An easel's mast slides up and down in front of a fixed guide tube. This strip lies between them and keeps them apart. Heights are from the guide's foot.

- Guide: flat front 63.5 mm wide, 1,012 mm tall
- Mast: 41.3 mm wide, with a 12.4 mm slot down the middle of its back; it must bear on both sides of that slot
- A clamp rides on the mast, with 3 mm thick lips behind it and a 25 mm gap between them; they must pass freely in front of the guide
- Two 3 mm thick cheeks at the mast's foot, 22.8 mm apart, run along the strip's edges and guide the mast sideways
- 8 mm mast fixings pass through at 863 and 967 mm
- The mast is drawn against the strip with 140 N, and harder when locked
- Indoors; 300 a year

Both edges and the front face are running surfaces, so nothing may stand proud of them. I use mild steel flat bar, 22.2 × 4 mm, sawn to the guide's full 1,012 mm.

The 4 mm thickness leaves 1 mm behind the clamp's lips and the cheeks. The width gives the cheeks 0.3 mm a side, passes the clamp's gap with 1.4 mm a side, and leaves about 5 mm of bearing on each side of the mast's slot.

Seams along the edges would foul the cheeks. Seven 8 mm holes at 162 mm pitch take plug welds instead, dressed flush with the face. The two 8.2 mm holes for the mast fixings are drilled before welding, and the fixture locates strip and guide by them, so they line up.

The model, in CadQuery:

```python
"""Rib. It stands the mast off the guide, so that the clamp's lips pass; plug welds alone hold it, and leave its edges clean."""

import cadquery as cq

INCH = 25.4  # tube, bar and sheet come in inch sizes
THICK = 4.76
PLUG_D = 8
BEAM_H = 1.75 * INCH
BEAM_Z = 529
BEAM_TOP = BEAM_Z + BEAM_H / 2
SOLE_TOP = BEAM_TOP + THICK
RIB_W, RIB_T, RIB_PLUGS, RIB_PLUG_PITCH = 7 / 8 * INCH, 4, 7, 162
GUIDE_L = 1012
MAST_LOCK_Z, SHOE_SPAN = 1523, 104
MAST_PIN_Z = MAST_LOCK_Z - SHOE_SPAN
SHOE_HOLE = 8.2

rib = (
    cq.Workplane("XY")
    .box(RIB_W, RIB_T, GUIDE_L, centered=(True, True, False))
    .copyWorkplane(cq.Workplane("XZ", origin=(0, -RIB_T / 2, 0)))
    .pushPoints([(0, z - SOLE_TOP) for z in (MAST_PIN_Z, MAST_LOCK_Z)])
    .hole(SHOE_HOLE)
    .copyWorkplane(cq.Workplane("XZ", origin=(0, -RIB_T / 2, GUIDE_L / 2)))
    .rarray(1, RIB_PLUG_PITCH, 1, RIB_PLUGS)
    .hole(PLUG_D)
)

result = rib
```
